A sealed box at the end of a rover holds its motor amplifiers. This part is the fixed wall that carries and cools them; a hood slides over it. Positions are (across, up) in mm from the wall's middle.

- Hood: 582 × 140 inside. Foam tape, 3 thick and squeezed to 2, seals the gap. Two M4 screws enter each side at ±55 up, 52 from the wall's outer face.
- Support: a 4 mm steel lip against the outer face, over the middle 400 mm and from the bottom edge up to -23, with M4 screws at (±60 and ±185, -49).
- Amplifiers: M5 screws at (-215, -115, 115 and 215, 13) and (-75 and -25, 13).
- Circuit board: four M3 standoffs, 86 × 94 apart, centred at (46, 13).
- Twelve cable sockets near the ends: four M25 × 1.5 and eight M16 × 1.5.
- Average heat is 25 W, in air at 35 °C. Another box stands 14 mm behind the middle 300 mm.
- 20 a year.

Heat and sealing decide this wall. I make it from 4 mm 5052 aluminium, which spreads the amplifiers' heat sideways and is thick enough to tap for the sockets. Its edge also gives the foam tape a 4 mm seat.

The outer face is 578 × 136 mm, or 0.079 m². The support's lip and the sockets cover about 0.023 m² of that. On the 0.056 m² left, at 10 W/m²K, 25 W warms the wall by about 45 K, less what the lip carries off. The box behind hinders the air, so that figure has to be tested.

The size leaves 2 mm to the hood all round, which is what the squeezed foam needs. The ends are folded forward by 65 mm. They stiffen the wall and hold the clinch nuts for the hood's screws. All twelve sockets sit in the outer ends, six a side, clear of the amplifiers. The sheet is laser-cut and bent before its threads are cut. The four outer M16 holes end less than 5 mm from the bends, which would pull them oval. So the laser cuts these four at 6 mm, and they are drilled to 14.5 mm after bending.

The part in FreeCAD (millimetres):

```python
"""Nose back."""

import FreeCAD as App
import Part
from FreeCAD import Vector

CLEAR = {3: 3.4, 4: 4.5, 5: 5.5, 6: 6.6, 8: 9, 10: 11, 12: 12.5, 16: 17}
PLATE = 4
SKIN = 2
FIT = 0.1
NOSE_W = 586
NOSE_H = 144
NOSE_Z = 485
GASKET_GAP = 2
BACK_HALF_H = NOSE_H / 2 - SKIN - GASKET_GAP
BACK_SIDE, HOOD_SCREW_AT, HOOD_SCREW_Z = 65, 52, (-55, 55)
BACK_SCREW_Y, BACK_SCREW_Z = (-185, -60, 60, 185), 436
POWER_D = 25
SIGNAL_D = 16
POWER_SOCKETS = {"motor": (257, -47), "feed": (257, -13)}  # on each side of the back
SIGNAL_SOCKETS = {"brake": (268, 19), "encoder": (268, 47), "steering": (244, 19), "data": (244, 47)}
AMPLIFIER, AMPLIFIER_Y, SERVO, SERVO_Y, INSIDE_UP = (130, 96, 45), 165, (80, 96, 30), -50, 13
BOARD_HOLES = (86, 94)
BOARD_Y = 46
CLINCH, STANDOFF_D = {4: (5.4, 7.9, 2), 5: (6.4, 8.7, 2), 6: (8.7, 11, 4)}, {3: 4.2, 5: 7.1}
XY = App.Rotation()
YZ = App.Rotation(Vector(0, 1, 0), Vector(0, 0, 1), Vector(1, 0, 0))


def pair(pitch, at=(0, 0)):
    """Two points along x, about a middle."""
    return [(at[0] + s * pitch / 2, at[1]) for s in (-1, 1)]


def folded(section, way, corners, thickness, radius):
    """A bent sheet: its sharp section drawn out, with the bends rounded outside and inside."""
    sheet = Part.Face(Part.makePolygon(section + section[:1])).extrude(way)
    for points, r in zip(corners, (radius + thickness, radius)):
        middles = [p + way / 2 for p in points]
        edges = [e for e in sheet.Edges if any(e.CenterOfMass.distanceToPoint(m) < 0.01 for m in middles)]
        sheet = sheet.makeFillet(r, edges)
    return sheet


def holes(points, diameter, on=XY):
    """Drills through a work plane."""
    way = on.multVec(Vector(0, 0, 1))
    return [Part.makeCylinder(diameter / 2, 2 * NOSE_W, on.multVec(Vector(x, y, -NOSE_W)), way) for x, y in points]


def unit_screws(size, y):
    """Where the two screws of an amplifier pass through the back plate."""
    return pair(size[0] - 30, (y, INSIDE_UP))


def board_holes():
    return [(x * BOARD_HOLES[0] / 2, y * BOARD_HOLES[1] / 2) for x in (-1, 1) for y in (-1, 1)]


def board_posts():
    return [(BOARD_Y + x, INSIDE_UP + y) for x, y in board_holes()]


def hood_screws():
    """In a side of the nose box: height, and distance from the back."""
    return [(z, HOOD_SCREW_AT) for z in HOOD_SCREW_Z]


def sockets(kinds):
    return [(s * y, z) for s in (-1, 1) for y, z in kinds.values()]


BACK_HALF_W = NOSE_W / 2 - SKIN - FIT - GASKET_GAP


def nose_back_sheet():
    inside = BACK_HALF_W - PLATE
    section = [
        Vector(x, -BACK_HALF_H, z)
        for x, z in (
            (-BACK_HALF_W, BACK_SIDE), (-BACK_HALF_W, 0), (BACK_HALF_W, 0), (BACK_HALF_W, BACK_SIDE),
            (inside, BACK_SIDE), (inside, PLATE), (-inside, PLATE), (-inside, BACK_SIDE),
        )
    ]
    return folded(section, Vector(0, 2 * BACK_HALF_H, 0), (section[1:3], section[5:7]), PLATE, 5)


def make_nose_back():
    """The cooling plate of the amplifiers. x across the vehicle, y up, z toward the nose."""
    part = nose_back_sheet()
    part = part.cut(holes([(y, BACK_SCREW_Z - NOSE_Z) for y in BACK_SCREW_Y], CLEAR[4]))
    part = part.cut(holes(unit_screws(AMPLIFIER, -AMPLIFIER_Y) + unit_screws(AMPLIFIER, AMPLIFIER_Y) + unit_screws(SERVO, SERVO_Y), CLEAR[5]))
    part = part.cut(holes(board_posts(), STANDOFF_D[3]))
    part = part.cut(holes(sockets(POWER_SOCKETS), POWER_D))
    part = part.cut(holes(sockets(SIGNAL_SOCKETS), SIGNAL_D))
    part = part.cut(holes(hood_screws(), CLINCH[4][0], on=YZ))
    return part


result = make_nose_back()
Part.show(result)
```
